We need a support that holds the feet of two guide rods under the robot's base plate. The datum is the plate's underside, 85 mm above the floor. The rods are 12 mm thick and 70 mm apart along the direction of travel; their end faces lie 34 mm below the datum and have M6 threads. The plate has four M5 threads, 190 mm apart along travel and 22 across, centred on the rods. Between the rods' feet and the plate slides a wheel carrier 120 mm long, which comes down to 29 mm below the datum, with screw heads 3 mm lower. The wheel's inner face is 32 mm from the rods' plane. Nothing may hang lower than 45 mm below the datum. Lifting the robot pulls each rod down with 66 N; driving and braking push both feet along travel with 225 N together. Mop water gets there. 4,000 a year.

A hat-shaped strip does this in one piece: a floor under the rods, two legs, and two feet against the plate. It is laser-cut from 4 mm mild steel, bent four times, feet first, and zinc plated against the mop water.

The legs stand 136 mm apart inside, which leaves the 120 mm carrier 8 mm at each end. The strip is 42 mm wide, so it stays 11 mm clear of the wheel. It reaches 38 mm below the plate, and the rod screws' heads bring that to 41.

Lifting bends the floor with 66 x 35 = 2,310 N mm, which is 25 MPa on the section of 42 x 4 less the rod screw's hole. The thrust puts at most 113 x 34 = 3,840 N mm into a leg, 34 MPa. Mild steel yields at 235. Holes of 6.6 and 5.5 mm let the M6 and M5 screws go in from below.

The model, in CadQuery:

```python
"""Cradle. Its underside lies on z = 0, so the base plate's underside is at z = 38; x runs along travel.

PLATE_Z and CRADLE_Z are heights above the robot's floor.
"""

import cadquery as cq

PLATE_Z = 85
CLEAR = {3: 3.4, 4: 4.5, 5: 5.5, 6: 6.6}

ROD_PITCH = 70
HEAVY_T = 4
CRADLE_Z, CRADLE_W, CRADLE_SPAN, CRADLE_FOOT = 47, 42, 140, 106


def mirrored(half):
    """A symmetric outline from one half."""
    return [*half, *[(-c[0], *c[1:]) for c in half[::-1] if c[0]]]


HALF = HEAVY_T / 2
HEIGHT = PLATE_Z - CRADLE_Z
UPPER = mirrored([
    (-CRADLE_FOOT, HEIGHT),
    (-CRADLE_SPAN / 2 + HALF, HEIGHT),
    (-CRADLE_SPAN / 2 + HALF, HEAVY_T),
])
LOWER = mirrored([
    (-CRADLE_FOOT, HEIGHT - HEAVY_T),
    (-CRADLE_SPAN / 2 - HALF, HEIGHT - HEAVY_T),
    (-CRADLE_SPAN / 2 - HALF, 0),
])

# The inside radius of each bend is one thickness
strip = (
    cq.Workplane("XZ")
    .polyline(UPPER + LOWER[::-1])
    .close()
    .extrude(CRADLE_W / 2, both=True)
    .edges("|Y and (not (<Z or >Z or <X or >X))")
    .fillet(HEAVY_T)
    .edges("|Y and (<Z or >Z) and (not (<X or >X))")
    .fillet(2 * HEAVY_T)
)

rod_holes = (
    cq.Workplane("XY")
    .rarray(ROD_PITCH, 1, 2, 1)
    .circle(CLEAR[6] / 2)
    .extrude(HEAVY_T)
)
cradle_screws = (
    cq.Workplane("XY")
    .workplane(offset=HEIGHT - HEAVY_T)
    .rarray(190, 22, 2, 2)
    .circle(CLEAR[5] / 2)
    .extrude(HEAVY_T)
)

result = strip.cut(rod_holes).cut(cradle_screws)
```
